Inside a tilting box cradle, an upright 160 mm tube holds the table's bearings. Its upper end is welded to the cradle's top; this part steadies it 160 mm lower down. Datum: the tube's axis, x and y level.

- Cradle walls: inner faces at x = −248 and y = ±172.
- Load: about 13 kN sideways from the tube, any direction.
- A bracket, later brought up from below, lies against the y = −172 wall, 15 mm thick, from x = −64 onward. A drive fills the space beyond x = 56.
- A key must reach table bolts from below at (−81.6, −38), and a clip screw at (−98, 122).
- A welding cable's grommet for a 30 mm hole in 8 mm plate goes at (−165, 145).
- A stiff 11 mm lead enters through the x = −248 wall at y = 0, above this part, and must bend down past it.
- 40 a year.

A flat plate works best for a sideways load, since it carries 13 kN in its own plane. Spread over the tube that is 13,000 / (160 × 8) = 10 MPa, so 8 mm S235 is ample, and it suits the grommet. It is laser cut and welded to the tube and three walls; the hole is 160.4 mm to slip over the tube.

The plate ends at x = 50, short of the drive, so its hole is open there and the weld takes pushes that way. From x = −80 its front edge steps back to y = −150, which lets the bracket pass with 7 mm to spare.

The two tool holes are 22 mm. The one for the table bolts breaks into the tube's hole, as the bolts lie so close to it. A 110 mm window at (−172, −15) gives the stiff lead room to turn down, and 37 mm of plate remains between it and the tube's hole, or 27 mm where the table bolts' tool hole breaks into that.

The model, in CadQuery:

```python
"""Tube brace."""

import math
import cadquery as cq


def sin(angle):
    return math.sin(math.radians(angle))


def cos(angle):
    return math.cos(math.radians(angle))


def polar(radius, angle):
    return (radius * cos(angle), radius * sin(angle))


TABLE_TURN = 47.5  # the slots from x
CRADLE_LEFT, CRADLE_HALF, CRADLE_T = -248, 180, 8
CRADLE_IN = CRADLE_HALF - CRADLE_T
WELD_GAP = 0.4  # a cut hole over the round that is welded into it
BRACE_T, BRACE_RIGHT, BRACE_NOTCH = 8, 50, (-80, -150)
BRACE_WAY, BRACE_WAY_D = (-165, 145), 30  # the welding return
BRACE_WINDOW, BRACE_WINDOW_AT = 110, (-172, -15)  # the bonding lead's loop
TUBE_D = 160
FLANGE_CIRCLE = 180
KEY_WAY_AT, KEY_WAY_D = polar(FLANGE_CIRCLE / 2, TABLE_TURN + 157.5), 22  # beside the tube: a long key reaches each hub bolt from below as the table is turned
MOTOR_CLIP = (-98, 122)  # x, y; its screw is reached through the brace

x, y = BRACE_NOTCH
brace = (
    cq.Workplane("XY")
    .polyline([(CRADLE_LEFT, -CRADLE_IN), (x, -CRADLE_IN), (x, y), (BRACE_RIGHT, y), (BRACE_RIGHT, CRADLE_IN), (CRADLE_LEFT, CRADLE_IN)])
    .close()
    .extrude(BRACE_T)
    .pushPoints([(0, 0)])
    .circle((TUBE_D + WELD_GAP) / 2)
    .cutBlind(BRACE_T)
    .pushPoints([KEY_WAY_AT, MOTOR_CLIP])
    .circle(KEY_WAY_D / 2)
    .cutBlind(BRACE_T)
    .pushPoints([BRACE_WAY])
    .circle(BRACE_WAY_D / 2)
    .cutBlind(BRACE_T)
    .pushPoints([BRACE_WINDOW_AT])
    .circle(BRACE_WINDOW / 2)
    .cutBlind(BRACE_T)
)

result = brace
```
